- Holds a satellite receiver with a built-in compass above a drone's top plate, away from its power leads.
- Each end goes into a socket with a 4.1 mm bore, 9.5 mm deep. The lower bore's floor is 4.5 mm above the plate; the upper one's is 4.5 mm below the receiver.
- Each socket has a cross hole for a 1.5 mm spring pin, 5.5 mm from the bore's floor. The two pins are parallel when the compass points ahead.
- Receiver: 21 g, 10 mm high, its underside between 80 and 110 mm above the plate.
- A careless hand may push the receiver sideways with 10 N.
- Outdoor use, 10,000 a year.

Beside a compass the mast must not be magnetic, which rules out ordinary steel. I take 4 mm solid rod in 6061-T6, a sliding fit in the 4.1 mm bores with room for adhesive.

At 82 mm long it puts the receiver 4.5 + 82 + 4.5 = 91 mm above the plate, in the lower half of the range asked for; more height only adds leverage. A 10 N push at the receiver acts about 82 mm above the lower socket's mouth. On a modulus of 6.3 mm³ that gives 130 MPa, about half the yield. The lower cross hole, 4 mm inside the mouth, is the weaker place. The rod bears on the bore's wall at the mouth and at the floor, so 5.5/9.5 of the 820 N mm is left there, 475 N mm. Against a push along the pin the hole leaves a modulus of 2.8 mm³, which gives a nominal 170 MPa, 62% of the yield of 276 MPa. The rod holds.

The rod is sawn to length and cross-drilled 1.5 mm at 5.5 mm from each end. Both holes are drilled in one jig, because any twist between them would turn the compass's heading. They lie inside the sockets, so the exposed length keeps its full section. Deburring and anodising finish it.

The model, in CadQuery:

```python
"""Mast. Its lower end is z = 0, on the floor of the lower socket's bore, 4.5 mm above the plate."""

import cadquery as cq

MAST_D = 4
MAST_L = 82
MAST_FOOT_T = 4.5
MAST_PIN_D, MAST_PIN_Z = 1.5, 10  # cross pins keep the compass's heading; each lies 10 from the plate or from the receiver's underside
MAST_PIN_ZS = (MAST_PIN_Z - MAST_FOOT_T, MAST_L - MAST_PIN_Z + MAST_FOOT_T)

pins = (
    cq.Workplane("YZ")
    .pushPoints([(0, z) for z in MAST_PIN_ZS])
    .circle(MAST_PIN_D / 2)
    .extrude((MAST_D + 1) / 2, both=True)
)

mast = cq.Workplane("XY").circle(MAST_D / 2).extrude(MAST_L).cut(pins)

result = mast
```
